House a folding lever lock in a gas-tight cabinet door. Positions are (y, z) from the opening's centre: y up, z forward from a plane 1.6 mm in front of the door's skin.

- **Door:** opening 26.4 x 110.4 mm, corners 3 mm. A rubber ring 3 mm wide round it is pressed from 2 to 1.6 mm, up to z = 0.
- **Spindle:** axis y = 34; head 22 mm in diameter, down to z = -14. Under it sits a pressed-in sleeve, 16.06 mm, with a flange 20 x 1.5 mm.
- **Lever and catch:** 14 mm wide, between y = -51 and the spindle. The catch's heel rests at z = -11; its 5 mm spring stands at y = -45, from z = -14.
- **Cross pins, 3 mm, pressed in:** (-38.5, -7), (-23.5, -6.3), (43.05, -12.3).
- **Clamp:** pulls at z = -25 with M3 screws at y = ±51.
- **Cleaning:** 70% isopropanol.
- **Quantity:** 1,200 a year.

Everything in front of this case is room air and everything behind it is nitrogen, so rim and body are one piece. I mill it from 6061-T6, which cuts fast, and nickel plate it for wear and wiping.

- **Rim:** 32 x 116 x 2 mm, which covers the 3 mm rubber ring. The body, 26 x 110 mm, has 0.2 mm of play in the opening.
- **Pocket:** 14.4 mm wide, so lever and catch have 0.2 mm on each side. Its floor at z = -11 stops the catch's heel. Corners of 2.7 mm let a 5 mm cutter through.
- **Spindle recess:** 22.6 mm in diameter, which leaves walls of 1.7 mm, the thinnest in the case. Below it a 16 mm bore grips the sleeve.
- **Pin holes:** 2.98 mm for a press fit, which also has to keep the gas in. They are drilled before the pocket is cut, so the drill never has to cross a gap and both sides line up.
- **Clamp threads:** blind, 8 mm deep. The lower one ends 6 mm short of the pocket, so no gas gets out there.

The part in CadQuery (millimetres):

```python
"""Lock case."""

import cadquery as cq

LOCK_W = 32
LOCK_H = 116
LOCK_PLATE = 2
CASE_W, CASE_H, CASE_D, CASE_R = 26, 110, 25, 3
POCKET_W, POCKET_END, POCKET_Z, POCKET_R = 14.4, -53, -11, 2.7
SPINDLE_Y = 34
HEAD_Z = -14
RECESS_D = 22.6
STOP_R = 7.5
STOP_Z = -12.3
SLEEVE_D = 16
SLEEVE_FLANGE = 1.5
PIN_D = 3
PIN_FREE = 3.1
KEY_Y = -28
CATCH_Y = -38.5
CATCH_Z = -7
KEEPER_Y = KEY_Y + 4.5
KEEPER_Z = -6.3
CASE_PINS = [(CATCH_Y, CATCH_Z), (KEEPER_Y, KEEPER_Z), (SPINDLE_Y + STOP_R + PIN_FREE / 2, STOP_Z)]
SEAT_D = 5.3
SEAT_DEEP = 3
CATCH_ARM = 6.5
CLAMP_SCREWS = (-51, 51)
CLAMP_THREAD = 8
PRESS = 0.02

plate = cq.Workplane("XY").rect(LOCK_W, LOCK_H).extrude(LOCK_PLATE).edges("|Z").fillet(CASE_R)
case = cq.Workplane("XY").rect(CASE_W, CASE_H).extrude(-CASE_D).edges("|Z").fillet(CASE_R)
pocket = (
    cq.Workplane("XY", origin=(0, (SPINDLE_Y + POCKET_END) / 2, POCKET_Z))
    .rect(POCKET_W, SPINDLE_Y - POCKET_END)
    .extrude(CASE_D)
    .edges("|Z")
    .fillet(POCKET_R)
)
seat = (
    cq.Workplane("XY", origin=(0, CATCH_Y - CATCH_ARM, POCKET_Z))
    .circle(SEAT_D / 2)
    .extrude(-SEAT_DEEP)
)
clamp_holes = (
    cq.Workplane("XY", origin=(0, 0, -CASE_D))
    .pushPoints([(0, y) for y in CLAMP_SCREWS])
    .circle(3 / 2)
    .extrude(CLAMP_THREAD)
)
pin_holes = (
    cq.Workplane("YZ")
    .pushPoints(CASE_PINS)
    .circle((PIN_D - PRESS) / 2)
    .extrude(CASE_W, both=True)
)

result = (
    plate.union(case)
    .cut(pocket)
    .copyWorkplane(cq.Workplane("XY", origin=(0, 0, LOCK_PLATE)))
    .pushPoints([(0, SPINDLE_Y)])
    .cboreHole(SLEEVE_D, RECESS_D, LOCK_PLATE - HEAD_Z + SLEEVE_FLANGE)
    .cut(seat)
    .cut(clamp_holes)
    .cut(pin_holes)
)
```
